This piece is the load-bearing half of a prosthetic thumb. Datum: 1.5 mm to the nail side of the thumb's bending joint, X to the tip, Z toward the fingers.

It is screwed to the foot of a drive: 11 mm wide, facing the fingers at Z 1, ending in a narrowed heel at X 26, with M2 threads at X 11.5 and 17. The drive's 12 mm motor runs along Z -9.5 from X 15 to 47, and its wheel, 5 mm wide, stands through the foot up to X 8.5. A removable cover closes the nail side, held by two small screws at X 10, Y ±7.8, and a 2 mm pin near X 58. A soft pad is bonded to the finger side from X 49 on. A rubber boot grips the thumb between X 19 and 21.5.

The pad takes 70 N at X 68, pushing away from the fingers. The whole thumb stays within 22 mm width and 85 mm length. 400 a year, in sweat and rain.

The load acts 42 mm beyond the heel, so the piece is a cantilever that must also wrap round a motor. PA6-GF30, moulded and parted along the cover's seam, gives a stiff hollow half shell without side cores.

The wall is 3 mm round the motor, but over the foot only 1.4 mm is left at the heel, and about 1 mm at the foot's edges in the boot's groove. The foot sits in a close-fitting recess, and the core bears on it up to the heel. Levering there, 70 x 42 = 2,940 N mm is shared by the screws, 9 and 14.5 mm away. The farther one pulls with 2,940 x 14.5 / (9² + 14.5²) = 146 N. The screw heads sit in wells over 1.5 mm of nylon. I estimate 52 MPa of tension in the core, about half its strength, which must be tested.

The motor's hollow ends at a bulkhead, and the solid beyond it forms a sloping deck for the pad. A ridge 0.6 mm high and a groove 0.6 mm deep behind it hold the boot's edge.

Lugs beside the foot take the cover's screws. A small lug near the tip takes its pin, whose sloping hole is drilled in a jig.

The model, in CadQuery:

```python
"""Thumb core. The loaded half of the thumb: screwed to the foot of its drive, with a deck for the pad."""

import math
import cadquery as cq

MODULE = 0.6
TEETH = 20
THUMB_TEETH = 25
THUMB_RISE = MODULE * (THUMB_TEETH - TEETH) / 2  # the thumb's long lever takes larger wheels, whose pins lie so much further from the worm
SECTOR_D = 13.9
HOUSING_WIDTH = 11
THUMB_FOOT_SCREWS = (-11.5, -17)
THUMB_FOOT_END = -26
THUMB_FOOT_FACE = 1
THUMB_HEEL_R = 4.5  # behind its screws the foot narrows, so that the core keeps a wall over it in the boot's groove
WINDOW = (14.8, 5.5, 1.3)
DOWEL_D = 2
M2_CLEAR = 2.2
M2_WELL = 4.4
M2_SEAT = 1.5
DRAFT = 1
PILOT_D = 1.8
CUFF = (19, 21.5)
CUFF_GROOVE = 0.6
CUFF_RIDGE = (1.2, 0.6)
THUMB_ROWS = [(7.5, -10, 10, -18, 5, (3.2, 2.5), -10), (13, -10, 10, -19, 5, (3, 2.5), -10), (19, -10, 10, -19.5, 4.2, (2.7, 2.4), -10), (34, -9.5, 9.5, -19.5, 1, (2.4, 2.4), -10),
              (48, -9.5, 9.5, -19, 1, (2.4, 2.4), -9.5), (57, -9.5, 9.5, -17.5, 6, (2.3, 2.6), -8), (64, -9, 9, -12.5, 8.5, (2.3, 2.8), -5),
              (71, -8, 8, -7.5, 8.5, (2.3, 2.8), -2), (77, -5.5, 5.5, -3, 5.5, (2.2, 2.5), 0), (80.5, -2, 2, -0.5, 2, (2, 2), 0.5)]
THUMB_SEAM = [(0, -10.4), (42, -10.4), (57, -8.2), (71, -2.4), (84, 1.2)]
THUMB_PAD = [(47, 4), (55.5, -6), (63, -4), (71, -0.6), (84, 3)]
THUMB_WALL, THUMB_SEAM_R = 1.5, 5
THUMB_CORE_WALL = 3  # the core carries the grip, and closes round the housing's heel
THUMB_SCREW, THUMB_LUG = (10, 7.8), (13.3, 5.8, 1.5)  # the cover's two screws under the boot; end, inner face and thickness of their lugs
THUMB_DOWEL, DOWEL_LUG = ((58, 0, -10.6), 20, 6), (4, 4, -13)  # the pin that holds its tip: middle, slope, length; length, width and foot of the core's lug
SEAT_PLAY = 0.1


def cross_section(x, y0, y1, z0, z1, n, mid, slope):
    """The outline across X at x: y0 to y1 wide at height mid, z0 to z1 high. n: 2 an ellipse, 3 full, 6 nearly square, (above, below). Both halves lean in from mid by slope, the draft."""
    y, half, edges = (y0 + y1) / 2, (y1 - y0) / 2, []
    for high, power in zip((z1 - mid, z0 - mid), n):
        lean = min(slope * abs(high), 0.6 * half)
        turns = [k * math.pi / 400 for k in range(401)]
        rise = [abs(math.sin(t)) ** (2 / power) if 0 < k < 400 else 0 for k, t in enumerate(turns)]
        fine = [cq.Vector(x, y + (half - lean * r) * math.copysign(abs(math.cos(t)) ** (2 / power), math.cos(t)), mid + high * r) for t, r in zip(turns, rise)]
        run = [0.0]
        for a, b in zip(fine, fine[1:]):
            run.append(run[-1] + (b - a).Length)
        points = [fine[0]]
        for k in range(1, 12):
            s = run[-1] * k / 12
            i = sum(r <= s for r in run) - 1
            points.append(fine[i] + (fine[i + 1] - fine[i]) * ((s - run[i]) / (run[i + 1] - run[i])))
        points.append(fine[-1])
        ways = [cq.Vector(0, -lean, way * high).normalized() * (run[-1] / 12) for way in (1, -1)]
        edges.append(cq.Edge.makeSpline(points, ways, parameters=list(range(13)), scale=False))
    return cq.Wire.assembleEdges(edges)


def even(rows, count=20):
    """Rows at even steps, on curves that pass through the given ones and never overshoot them: a loft through uneven sections bulges."""
    flat = [(*r[:5], *r[5], r[6]) for r in rows]
    steps = [math.hypot(b[0] - a[0], max(abs(v - u) for u, v in zip(a[1:5], b[1:5]))) for a, b in zip(flat, flat[1:])]
    rates = [[(v - u) / h for u, v in zip(a, b)] for a, b, h in zip(flat, flat[1:], steps)]
    slopes = [rates[0], *([2 * p * q / (p + q) if p * q > 0 else 0 for p, q in zip(a, b)] for a, b in zip(rates, rates[1:])), rates[-1]]
    out = []
    for i in range(count):
        s, k = i * sum(steps) / (count - 1), 0
        while k < len(steps) - 1 and s > steps[k]:
            s, k = s - steps[k], k + 1
        t, h = s / steps[k], steps[k]
        r = [(1 + 2 * t) * (1 - t) ** 2 * a + t * (1 - t) ** 2 * h * p + t * t * (3 - 2 * t) * b + t * t * (t - 1) * h * q for a, b, p, q in zip(flat[k], flat[k + 1], slopes[k], slopes[k + 1])]
        out.append((*r[:5], (r[5], r[6]), r[7]))
    return out


def laid(rows, wall, past):
    if wall:
        slope = lambda k, i: (rows[min(k + 1, len(rows) - 1)][i] - rows[max(k - 1, 0)][i]) / (rows[min(k + 1, len(rows) - 1)][0] - rows[max(k - 1, 0)][0])
        inner = [(r[0], *(r[i] + wall * math.hypot(1, slope(k, i)) * (1 if i % 2 else -1) for i in range(1, 5)), *r[5:]) for k, r in enumerate(rows)]
        first, last = inner[0], inner[-1]
        return even([(first[0] - past, *first[1:]), *inner[1:-1], (last[0] + past, *last[1:])])
    return even(rows)


def body(rows, wall=0.0, past=1.0, draft=1.5):
    """A smooth solid along X through rows (x, y0, y1, z0, z1, n, mid), cut square at its ends.
    With wall: the room inside, which runs past the ends."""
    rows = laid(rows, wall, past)
    near = [(rows[max(k - 1, 0)], rows[min(k + 1, len(rows) - 1)]) for k in range(len(rows))]
    steep = [min(math.hypot(1, max(abs(b[1] - a[1]), abs(b[2] - a[2])) / (b[0] - a[0])), 4) for a, b in near]
    sections = [cross_section(*r, math.tan(math.radians(draft)) * s) for r, s in zip(rows, steep)]
    return cq.Workplane(obj=cq.Solid.makeLoft(sections))


TAPER = math.tan(math.radians(DRAFT))


def slab(x, y, z):
    """A block between two values on each axis; one number stands for plus and minus."""
    (x0, x1), (y0, y1), (z0, z1) = (sorted(v) if isinstance(v, tuple) else (-v, v) for v in (x, y, z))
    return cq.Workplane("XY", origin=(x0, y0, z0)).box(x1 - x0, y1 - y0, z1 - z0, centered=False)


def turned(steps, at=(0, 0, 0)):
    """A solid of revolution through (diameter, distance) pairs."""
    points = [(0, steps[0][1]), *((d / 2, z) for d, z in steps), (0, steps[-1][1])]
    return cq.Workplane("XZ", origin=at).polyline(points).close().revolve(360, (0, 0, 0), (0, 1, 0))


def foot_plan(z, play=0.0):
    """A housing from above, round its heel and on past its front."""
    shoulder, r = -THUMB_FOOT_SCREWS[1], HOUSING_WIDTH / 2 + play
    heel, heel_r = -THUMB_FOOT_END - THUMB_HEEL_R, THUMB_HEEL_R + play
    a = math.acos((r - heel_r) / (heel - shoulder))
    b = (a + math.pi / 2) / 2
    on = lambda x, radius, angle: (x + radius * math.cos(angle), radius * math.sin(angle))
    return (
        cq.Workplane("XY", origin=(0, 0, z))
        .moveTo(0, -r)
        .lineTo(shoulder, -r)
        .threePointArc(on(shoulder, r, -b), on(shoulder, r, -a))
        .lineTo(*on(heel, heel_r, -a))
        .threePointArc((heel + heel_r, 0), on(heel, heel_r, a))
        .lineTo(*on(shoulder, r, a))
        .threePointArc(on(shoulder, r, b), (shoulder, r))
        .lineTo(0, r)
        .close()
        .val()
    )


def thumb_region(line, side, radius=0):
    """All that lies on the finger side (1) or the nail side (-1) of a line along the thumb."""
    end = line[-1][0] + 10
    outline = cq.Sketch().polygon([*line, (end, line[-1][1]), (end, 40 * side), (line[0][0], 40 * side), line[0]])
    if radius:
        outline = outline.vertices().fillet(radius)
    return cq.Workplane("XZ", origin=(0, 30, 0)).placeSketch(outline).extrude(60)


def thumb_wells():
    return [turned([(M2_CLEAR, THUMB_FOOT_FACE - 1), (M2_CLEAR, THUMB_FOOT_FACE + M2_SEAT), (M2_WELL, THUMB_FOOT_FACE + M2_SEAT), (M2_WELL + 0.3, 10)], (-x, 0, 0)) for x in THUMB_FOOT_SCREWS]


def thumb_room(wall):
    """The hollow for the motor; it ends at a bulkhead behind the pad"""
    (x0, z0), (x1, z1) = THUMB_PAD[:2]
    bulkhead = lambda z: (x0 + (x1 - x0) * (z - z0) / (z1 - z0) - 1.4 * wall, z)
    floor = THUMB_FOOT_FACE + THUMB_WALL - wall - 0.2
    block = cq.Workplane("XZ", origin=(0, 20, 0)).polyline([(0, -20), bulkhead(-20), bulkhead(floor), (0, floor)]).close().extrude(40)
    return body(THUMB_ROWS[:-2], wall).intersect(block)


def thumb_seat(play):
    """The seat of the drive's foot"""
    top = THUMB_FOOT_FACE + play - SEAT_PLAY
    return cq.Workplane(obj=cq.Solid.makeLoft([foot_plan(top, play), foot_plan(top - 12, play + 12 * TAPER)], True))


def cuff_groove():
    return slab(CUFF, 30, 30).cut(body(THUMB_ROWS, CUFF_GROOVE))


def cuff_ridge():
    return slab((CUFF[0] - CUFF_RIDGE[0], CUFF[0]), 30, 30).intersect(body(THUMB_ROWS, -CUFF_RIDGE[1]))


def drafted(x, y, z):
    """A block between two values on each axis, which widens from the first z to the second."""
    length, width, height = abs(x[1] - x[0]), abs(y[1] - y[0]), z[1] - z[0]
    grow = 2 * TAPER * height
    return (
        cq.Workplane("XY", origin=(sum(x) / 2, sum(y) / 2, z[0]))
        .rect(length, width)
        .workplane(offset=height)
        .rect(length + grow, width + grow)
        .loft(ruled=True)
    )


THUMB_SPLIT = THUMB_SEAM[0][1]
THUMB_SCREWS = [(THUMB_SCREW[0], s * THUMB_SCREW[1], THUMB_SPLIT - THUMB_LUG[2]) for s in (-1, 1)]
DOWEL_TILT = math.radians(90 + THUMB_DOWEL[1])
ON_DOWEL = cq.Plane(THUMB_DOWEL[0], (0, 1, 0), (math.sin(DOWEL_TILT), 0, math.cos(DOWEL_TILT)))  # z along the pin, into the cover


def thumb_lugs():
    """Those of the cover's screws, in the core"""
    return [drafted((0, THUMB_LUG[0]), (s * THUMB_LUG[1], s * 12), (THUMB_SPLIT - 1, THUMB_SPLIT + 20)) for s in (-1, 1)]


def thumb_pilots():
    return [turned([(PILOT_D, 0), (PILOT_D - 8 * TAPER, 8)], at) for at in THUMB_SCREWS]


def thumb_core_blank():
    (x, _, _), (length, width, foot) = THUMB_DOWEL[0], DOWEL_LUG
    room = thumb_room(THUMB_CORE_WALL)
    for lug in thumb_lugs():
        room = room.cut(lug)
    part = (
        body(THUMB_ROWS)
        .union(cuff_ridge().cut(slab(30, M2_WELL / 2, (0, 30))))
        .cut(room)
        .cut(thumb_region(THUMB_SEAM, -1))
        .union(drafted((x - length, x - 0.2), (-width / 2, width / 2), (foot, 0)))
        .cut(thumb_region(THUMB_PAD, 1, THUMB_SEAM_R))
        .cut(thumb_seat(SEAT_PLAY))
        .cut(drafted((0, SECTOR_D / 2 + THUMB_RISE + 0.2), (-WINDOW[1] / 2, WINDOW[1] / 2), (0, 10)))  # clears the wheel
    )
    for hole in [*thumb_wells(), *thumb_pilots()]:
        part = part.cut(hole)
    return part.cut(cuff_groove())


dowel = cq.Workplane(ON_DOWEL).workplane(offset=-THUMB_DOWEL[2] / 2).circle(DOWEL_D / 2).extrude(THUMB_DOWEL[2] / 2 + 1)

result = thumb_core_blank().cut(dowel)
```
